We need the piece that ties the two main beams of a container carrier together across its middle bay. Measure heights from the top of the bay's floor. The beams' inner faces stand 1,400 mm apart, and the deck's underside is at 652.5 mm. Three are spaced along the bay, all standing on the floor.

About 650 kg of hydraulics and cabinets stand on that floor. With jolts of 3 g, the middle one takes some 10 kN. It also has to keep the beams square to each other.

Cables, hoses and cooling air pass lengthwise, anywhere within 550 mm of the centreline and between 345 and 545 mm high. At the outer two, a cable clamp hangs on two M10 screws, 120 mm either side of the centre and 617.5 mm up. The bay is damp and salty. 120 a year.

Everything here lies in one plane, so a single laser-cut plate of S355 does it: 1,400 × 652.5 mm, 15 mm thick, welded to beams, deck and floor. A plate on all four edges keeps the beams square in a way that two separate bars wouldn't.

The lines need a wide passage. I cut one window of 1,120 × 230 mm, from 332.5 to 562.5 mm high, with 30 mm corners so that no sharp notch starts a crack. They clear the passage you gave by 3 mm; 60 mm corners would reach 9 mm into its lower corners and 6 mm into the upper ones. The window leaves 332 mm of full plate below, where 5 kN at each end is only about 1 MPa of shear, and a 90 mm strip above.

The strip takes the clamp's two M10 threads, 55 mm above the window's edge. Fifteen millimetres gives them one and a half diameters. The middle piece has no clamp but gets the same threads, so all three are one part.

CAD program (FreeCAD, mm):

```python
"""Cross member. Here z is measured from the ground; the top of the bay's floor, from which the brief measures, lies at z = 1057.5."""

import math
import FreeCAD as App
import Part
from FreeCAD import Vector

DECK_Z = 1730
DECK_T = 20
PLATE_T = 15
INNER_X = 700
BELLY_Y, BELLY_Z, BELLY_ANGLE = 5300, 1465, 6.9
KEEL_Y = 1850  # the beams' underside is level this far from the carrier's middle, then rises
FLOOR_T = 10
WEB_TOP = DECK_Z - DECK_T
SLOPE = math.tan(math.radians(BELLY_ANGLE))
KEEL_Z = BELLY_Z - (BELLY_Y - KEEL_Y) * SLOPE
FLOOR_Z = KEEL_Z + FLOOR_T
TRUNK_Z = 1585
CLAMP_BOLT = (120, 90)


def window(u0, u1, v0, v1, radius):
    box = Part.makeBox(u1 - u0, 2 * PLATE_T, v1 - v0, Vector(u0, -PLATE_T, v0))
    corners = [e for e in box.Edges if e.BoundBox.YLength > PLATE_T]
    return box.makeFillet(radius, corners)


def holes(d, points):
    return [Part.makeCylinder(d / 2, 2 * PLATE_T, Vector(u, -PLATE_T, v), Vector(0, 1, 0)) for u, v in points]


def make_cross_member():
    member = Part.makeBox(2 * INNER_X, PLATE_T, WEB_TOP - FLOOR_Z, Vector(-INNER_X, -PLATE_T / 2, FLOOR_Z))
    member = member.cut(window(-560, 560, 1390, 1620, 30))  # larger corners would reach into the lines' passage
    for hole in holes(10, [(side * CLAMP_BOLT[0], TRUNK_Z + CLAMP_BOLT[1]) for side in (1, -1)]):
        member = member.cut(hole)
    return member


result = make_cross_member()
Part.show(result)
```
